- Balances the sight on a compass's turning ring, so that the bowl stays level at every bearing.
- Datum: centre of the ring's flat top; the sight stands at +y, this part at -y.
- Sight's moment: about 35 kg·mm, with its centre a little to -x. Castings vary, so each set needs trimming.
- Ring: 98 to 116 mm radius. Two M3 screws come up through it at radius 104, 28° either side of -y.
- A screw head 3.8 mm across and 1.4 mm high stands at radius 111.7 on -y.
- Room: at most 20 mm high, so the eye can look over it; nothing inside radius 90, over the glass; all within 128 mm of a point 37.5 mm below the datum.
- The line of sight should be marked on it.
- Salt air, non-magnetic. 300 a year.

Brass CC754S is dense and non-magnetic, and a sand casting gives the curved shape cheaply. The piece is an 81° arc, 18 mm high, its outer side sloping in from the ring's edge. Its section of about 344 mm² gives 50 cm³, or 425 g. With its centre 95 mm out, that is about 40 kg·mm, deliberately more than the sight.

The surplus is drilled away from below, where it does not show: five holes 12 mm across and 11 mm deep. They lie mostly towards -x, which leaves the +x side heavier, against the sight's offset. They remove some 5 kg·mm, and their depth can follow each casting.

The ends have 2° of draft. The underside is milled as one flat seat and tapped for the two M3 screws. A small arch, 8 mm wide and 6.5 mm high, clears the screw head on the centre line. Above it a scribed groove marks the line of sight.

The part in CadQuery (millimetres):

```python
"""Counterweight. Holes in its underside trim it to balance the sight. The arch clears the screw head on the ring; the scribe marks the line of sight."""

import math

import cadquery as cq

M3 = 3
PITCH = {M3: 0.5}
TAP_DEPTH = {M3: 5.2}
CIRCLE_R = 116
SPRING_R = 111.7
WEIGHT_IN_R, WEIGHT_TOP_R, WEIGHT_H, WEIGHT_EDGE, WEIGHT_ARC, WEIGHT_DRAFT = 94, 108, 18, 4, 81, 2
ARCH_R, ARCH_H, SCRIBE_D = 4, 6.5, 0.8
WEIGHT_HOLE_R, TRIM_D, TRIM_DEPTH = 104, 12, 11


def around(radius, angles):
    return [(radius * math.sin(math.radians(a)), -radius * math.cos(math.radians(a))) for a in angles]


WEIGHT_HOLES = around(WEIGHT_HOLE_R, (-28, 28))
TRIM_HOLES = around(WEIGHT_HOLE_R, (-35, -21, -13, -5, 5))
SPRING_HOLE = (0, -SPRING_R, 0)


def drill(part, places, d, depth):
    return part.cut(cq.Workplane("XY").pushPoints(places).circle(d / 2).extrude(depth))


def tap(part, places, d):
    """Blind threads, drilled three pitches deeper."""
    part = drill(part, places, d, TAP_DEPTH[d])
    return drill(part, places, d - PITCH[d], TAP_DEPTH[d] + 3 * PITCH[d])


def weight_casting():
    half_ring = (
        cq.Workplane(cq.Plane((0, 0, 0), (-1, 0, 0), (0, 1, 0)))
        .polyline([(WEIGHT_IN_R - 0.5, 0), (CIRCLE_R, 0), (CIRCLE_R - 0.1, WEIGHT_EDGE),
                   (WEIGHT_TOP_R, WEIGHT_H), (WEIGHT_IN_R, WEIGHT_H)])
        .close()
        .revolve(180, (0, 0, 0), (0, 1, 0))
    )
    wedge = (
        cq.Workplane("XY")
        .polyline([(0, 0)] + around(2 * CIRCLE_R, (-WEIGHT_ARC / 2, WEIGHT_ARC / 2)))
        .close()
        .extrude(2 * WEIGHT_H, taper=WEIGHT_DRAFT)
    )
    return half_ring.intersect(wedge)


arch = (
    cq.Workplane("XZ", origin=SPRING_HOLE)
    .slot2D(2 * ARCH_H, 2 * ARCH_R, 90)
    .extrude(2 * ARCH_R)
)
arch_end = (
    cq.Workplane("XZ", origin=SPRING_HOLE)
    .lineTo(ARCH_R, 0)
    .lineTo(ARCH_R, ARCH_H - ARCH_R)
    .tangentArcPoint((0, ARCH_H), relative=False)
    .close()
    .revolve(360, (0, 0, 0), (0, 1, 0))
)
scribe = (
    cq.Workplane(cq.Plane((0, -WEIGHT_TOP_R, WEIGHT_H), (1, 0, 0),
                          (0, CIRCLE_R - WEIGHT_TOP_R, WEIGHT_H - WEIGHT_EDGE)))
    .cylinder(2 * WEIGHT_H, SCRIBE_D / 2)
)

part = weight_casting().cut(arch).cut(arch_end).cut(scribe)
part = drill(part, TRIM_HOLES, TRIM_D, TRIM_DEPTH)
part = tap(part, WEIGHT_HOLES, M3)

result = part
```
